- Closes the electronics box of a spraying drone, to IP54, and lifts out upward for service.
- Datum: the tops of the tub's four screw bosses; x and y from the frame's centre, nose at -y.
- Tub: 152 mm wide, y from -112 to 102, corner radii 25 mm in front and 14 behind. Its rim is 6 mm wide and lies at z = -5. Bosses at x = ±65, y = -62 and 44, with pilot holes for 2.9 mm screws.
- Two foam seals, 6 x 7 mm, one on each rim, are to be squeezed to 10 mm together. The leads pass between them.
- The frame plate above has an opening 154 x 216 mm. A socket hangs over the box at z = 25.9.
- Inside: board at z = -11.3; flight controller up to 11.7; two bare battery terminals, 13 mm square, at x = ±10, y = -81, with lugs that reach 20 mm towards the nose.
- The controller's barometer needs outside air, through a 19 mm adhesive membrane.
- 100 a year.

Two jobs shape this cover: an even squeeze on the foam, and a guard against a short between the terminals. Its rim lies 5 mm above the datum, while four bosses reach down to the datum and land on the tub's. However hard the screws are driven, the seals keep their 10 mm.

A fin 2 mm thick hangs between the terminals, down to 2 mm above the board, and runs 30.5 mm fore and aft, past the lugs. A lug that works loose can't swing across to the other terminal.

The top lies at 24 mm, 1.9 mm below the hanging socket, and the sides pass the plate's opening with 1 mm to spare. A 10 mm hole in the top takes the membrane. The screw heads sit deep in the bosses, so short screws do.

The screws' four wells stand inside the ring of foam. Left open above, they would miss IP54: water that gathers in one can creep past the head, down the 3.2 mm hole and between the bosses into the box. So a self-adhesive sealing disc, 14 mm across, closes each 6.2 mm well and sticks to a band 3.9 mm wide all round it. The discs are peeled off to reach the screws, and new ones go on whenever the cover has been off.

At 100 a year no mould pays for this mix of fin, bosses and inward rim. It is sintered from PA12 with 2 mm walls, top face down, then dyed and sealed.

CAD program (FreeCAD, mm):

```python
"""Board cover. Here z = 0 lies 1 mm above the datum: the tub's bosses end at z = -1. It lifts out through the upper plate. A fin stands between the battery's two terminals, and the barometer breathes through the hole in its top."""

import math
import FreeCAD as App
import Part
from FreeCAD import Vector

PLATE_T, PLATE_GAP = 1.9, 40
PLATE_OUT = PLATE_GAP / 2 + PLATE_T
BOARD_T = 1.6
BOARD_Z = 8 - PLATE_OUT
TERMINALS = [(10, -81), (-10, -81)]
TERMINAL_W = 13
LUG_L = 20
BOX_X, BOX_FRONT, BOX_REAR, BOX_R, BOX_WALL, BOX_RIM, BOX_TOP = 76, -112, 102, (25, 14), 2, 6, 23  # corner radii in front and behind
BOX_SEAM, BOX_GAP, BOX_BOSS, BOX_SCREWS = -1, 10, 9, [(x, y) for x in (-65, 65) for y in (-62, 44)]
BREATHER_Y = 30
BREATHER_HOLE = 10


def Round(d, low, high, x, y):
    """A cylinder of diameter d along z, from low to high."""
    return Part.makeCylinder(d / 2, high - low, Vector(x, y, low))


def Slab(x, y, z):
    """A box between two values on each axis."""
    return Part.makeBox(abs(x[1] - x[0]), abs(y[1] - y[0]), abs(z[1] - z[0]), Vector(min(x), min(y), min(z)))


def both_sides(half):
    return half + [(-x, y) for x, y in reversed(half)]


def box_outline(z, inset=0):
    x, front, rear = BOX_X - inset, BOX_FRONT + inset, BOX_REAR - inset
    r1, r2 = [radius - inset for radius in BOX_R]
    k = 1 - math.sqrt(0.5)  # from a corner's tangents to the middle of its arc, per radius
    points = [Vector(px, py, z) for px, py in both_sides([
        (x - r1, front), (x - k * r1, front + k * r1), (x, front + r1),
        (x, rear - r2), (x - k * r2, rear - k * r2), (x - r2, rear),
    ])]
    edges = []
    for i in range(0, len(points), 3):
        start, middle, end = points[i:i + 3]
        edges.append(Part.Arc(start, middle, end).toShape())
        edges.append(Part.LineSegment(end, points[(i + 3) % len(points)]).toShape())
    return Part.Face(Part.Wire(edges))


COVER_RIM = BOX_SEAM + BOX_GAP / 2


def box_band(width, low, high):
    height = Vector(0, 0, high - low)
    return box_outline(low).extrude(height).cut(box_outline(low, width).extrude(height))


def box_bosses(low, high, web):
    """A boss at each screw, tied to the wall between the two heights of web."""
    bosses = []
    for x, y in BOX_SCREWS:
        bosses.append(Round(BOX_BOSS, low, high, x, y))
        bosses.append(Slab((x, math.copysign(BOX_X - 1, x)), (y - 2, y + 2), web))
    return bosses


cover = box_outline(BOX_TOP - BOX_WALL).extrude(Vector(0, 0, BOX_WALL))
cover = cover.fuse(box_band(BOX_WALL, COVER_RIM, BOX_TOP)).removeSplitter()
cover = cover.fuse(box_band(BOX_RIM, COVER_RIM, COVER_RIM + BOX_WALL)).removeSplitter()
fin = Slab((-1, 1), (TERMINALS[0][1] - LUG_L - 2, TERMINALS[0][1] + TERMINAL_W / 2 + 2), (BOARD_Z + BOARD_T + 2, BOX_TOP))
cover = cover.multiFuse(box_bosses(BOX_SEAM, BOX_TOP, (COVER_RIM, BOX_TOP)) + [fin]).removeSplitter()
for x, y in BOX_SCREWS:
    cover = cover.cut(Round(3.2, BOX_SEAM, BOX_TOP, x, y))
    cover = cover.cut(Round(6.2, COVER_RIM, BOX_TOP, x, y))  # a sealing disc, 14 mm across, closes each well
cover = cover.cut(Round(BREATHER_HOLE, BOX_TOP - BOX_WALL, BOX_TOP, 0, BREATHER_Y))

result = cover.removeSplitter()
Part.show(result)
```
